Users must see a plate being washed without being sprayed, and lift the screen away daily with one hand. Datum: x from the washing place's middle, y from the base's front wall, z from the bench.

- Hangs on two fixed studs at x ±61.5, z 50: neck 8 mm, 3.6 long from y 0, then a head 19 mm wide and 4.4 thick.
- Behind it a flat wall leans back 3 degrees; it passes y 158.6 at z 240 and is about 150 wide there.
- The deck is at z 76.
- Clear the moving head: x ±75, y 1 to 150, z up to 170, with a knob and arm, 58 wide, up to z 216 behind y 59.
- A carrier with its plate enters from the left, y -2 to 139, up to z 112, and runs on to x 86.
- Stay within x ±105, y -20, z 260.
- Lifting force under 5 N. Buffer spray, 70% ethanol. 500 a year.

It has to be clear, light and tough enough to be put down carelessly, so it is one polycarbonate moulding with a 3 mm wall. The sides have 1 degree of draft and the corners are rounded, which also makes it easy to wipe.

Two slots, 8.4 mm wide and open below, drop over the stud necks. Each lies in a pocket that takes the stud's head; the 3 mm pocket floor has 0.6 mm of play on the 3.6 mm neck.

A shield on two studs rocks, so its third support must be certain. The rear rim leans 3.5 degrees against the wall's 3, and is cut back 2.5 mm over the middle 124 mm. Only its two top corners touch, even if the mouldings vary a little.

The left side is open up to about z 125, 13 mm above the passing plate. Spray can leave there, towards the loading place. The front skirt reaches down to about z 36, below the deck edge.

CAD program (CadQuery, mm):

```python
"""Mist shield.

Here x runs from the middle of the base, not of the washing place, which lies at TOWER_X; y and z are the brief's.
The tower is the wall behind the shield.
"""

import math
import cadquery as cq

RIGHT = (1, 0, 0)
BOTH = (-1, 1)


def slope(degrees):
    return math.tan(math.radians(degrees))


WIDTH = 388
DECK = 76
SEAM = 0.3
TOWER_X = 102
STUD_PLACES = [(TOWER_X + s * 61.5, 0, 50) for s in BOTH]
FRONT_Y = 150
FRONT_DRAFT = 3
SHIELD_WALL, SHIELD_Z, SHIELD_DRAFT = 3, 36, 1
SHIELD_ARCS = [(170, 242), (80, 233), (-5, 210), (-11, 120), (-7.5, 25)]
SHIELD_SIDE = [(90, 25), (89, 140), (71.5, 250)]
CREST_TOP, CREST_SIDE = [(170, 241), (80, 235.5), (0, 217.5)], [(0, 10), (43, 80), (66, 165)]
SHIELD_GAP_Z, POCKET_R, NECK_D, NECK_L = 125, 15.5, 8, 3.6
LEAN_Z, LEAN, RIM_RECESS = 240, FRONT_DRAFT + 0.5, (124, 2.5)  # it rocks on the studs and leans on the tower by its top corners alone


def across(y):
    """The workplane at that y, with x to the right and z up; it faces the front."""
    return cq.Workplane("XZ", origin=(0, y, 0))


def arch(y, x, width, top, r, foot):
    """An opening with round shoulders that widens by a degree a side towards its open foot."""
    flare = (top - foot) * slope(1)
    left, right = x - width / 2, x + width / 2
    outline = (
        cq.Sketch()
        .polygon([(left - flare, foot), (right + flare, foot), (right, top), (left, top), (left - flare, foot)])
        .vertices(">Y")
        .fillet(r)
    )
    return across(y).placeSketch(outline)


def barrel(side, y, inset):
    """A front view between two mirrored arcs, about the tower's middle."""
    right, left = ([(TOWER_X + s * (x - inset), z) for x, z in side] for s in (1, -1))
    return (
        across(y)
        .moveTo(*right[0])
        .threePointArc(right[1], right[2])
        .lineTo(*left[2])
        .threePointArc(left[1], left[0])
        .close()
        .val()
    )


def rounded(wire, corner, r, inset):
    """The face within the wire, with one corner rounded and its outline drawn in by the inset."""
    face = cq.Face.makeFromWires(wire)
    vertex = min(face.Vertices(), key=lambda v: (v.Center() - cq.Vector(*corner)).Length)
    face = face.fillet2D(r, [vertex])
    if inset:
        face = cq.Face.makeFromWires(face.outerWire().offset2D(-inset)[0])
    return face


def tower_front(z):
    return FRONT_Y + (z - DECK) * slope(FRONT_DRAFT), z


def shield_rear(x, z):
    """The workplane of the shield's rear rim, with its origin at x and z; it faces the front."""
    origin = (x, tower_front(LEAN_Z)[0] + (z - LEAN_Z) * slope(LEAN), z)
    return cq.Workplane(cq.Plane(origin=origin, xDir=RIGHT, normal=(0, -1, slope(LEAN))))


def shield_body(inset):
    """The shield's dome with its pointed crest and stud pockets; with an inset, the room inside."""
    wider = [(x + 190 * slope(SHIELD_DRAFT), z) for x, z in SHIELD_SIDE]

    left, right = ([(TOWER_X + s * x, y) for x, y in CREST_SIDE] for s in BOTH)
    plan = (
        cq.Workplane("XY", origin=(0, 0, 200))
        .moveTo(*right[0])
        .threePointArc(right[1], right[2])
        .lineTo(*left[2])
        .threePointArc(left[1], left[0])
        .close()
        .val()
    )
    top = [(y, z - inset) for y, z in CREST_TOP]
    under_top = (
        cq.Workplane("YZ")
        .moveTo(*top[0])
        .threePointArc(top[1], top[2])
        .lineTo(0, 190)
        .lineTo(CREST_TOP[0][0], 190)
        .close()
        .extrude(WIDTH / 2)
    )
    crest_face = rounded(plan, (*right[0], 200), 5, inset)
    crest = cq.Workplane(obj=cq.Solid.extrudeLinear(crest_face, cq.Vector(0, 0, 50))).intersect(under_top)

    side = (
        cq.Workplane("YZ")
        .moveTo(*SHIELD_ARCS[0])
        .threePointArc(SHIELD_ARCS[1], SHIELD_ARCS[2])
        .threePointArc(SHIELD_ARCS[3], SHIELD_ARCS[4])
        .lineTo(SHIELD_ARCS[0][0], SHIELD_ARCS[-1][1])
        .close()
        .val()
    )
    side_face = rounded(side, (0, *SHIELD_ARCS[2]), 45, inset)
    flanks = cq.Solid.makeLoft([barrel(SHIELD_SIDE, -15, inset), barrel(wider, 175, inset)], True)
    dome = (
        cq.Workplane(obj=cq.Solid.extrudeLinear(side_face, cq.Vector(WIDTH / 2 + 10, 0, 0)))
        .intersect(cq.Workplane(obj=flanks))
        .faces()
        .filter(lambda f: abs(f.normalAt().x) > 0.9)
        .edges()
        .filter(lambda e: e.BoundingBox().zmax > SHIELD_Z and e.BoundingBox().ymin < FRONT_Y)
        .fillet(4 - inset)
        .union(crest)
    )
    for x, _, z in STUD_PLACES:
        r = POCKET_R + inset
        dome = dome.cut(arch(SEAM - NECK_L + inset, x, 2 * r - 1, z + r, r - 0.6, 20).extrude(10, taper=-3))
    behind = shield_rear(0, 0).workplane(offset=-bool(inset)).rect(1000, 1000).extrude(-200)
    return dome.cut(behind)


def shield_openings():
    """What is left open: the foot, the carrier's way in, the stud slots and the recess in the rim."""
    openings = []
    for reach, y, z in ((WIDTH, -0.2, DECK + 0.5), (20, -4, SHIELD_GAP_Z)):
        points = [(-20, 0), (180, 0), (180, z + 180 * slope(1)), (y, z), (y, SHIELD_Z + (y + 12) * slope(2)), (-20, SHIELD_Z - 8 * slope(2))]
        openings.append(cq.Workplane("YZ").polyline(points).close().extrude(reach))
    openings += [arch(1, x, NECK_D + 0.4, z + NECK_D / 2, NECK_D / 2, 20).extrude(6) for x, _, z in STUD_PLACES]
    openings.append(shield_rear(TOWER_X, LEAN_Z).box(RIM_RECESS[0], 30, 2 * RIM_RECESS[1]))
    return openings


shield = shield_body(0).cut(shield_body(SHIELD_WALL))
for opening in shield_openings():
    shield = shield.cut(opening)

result = shield
```
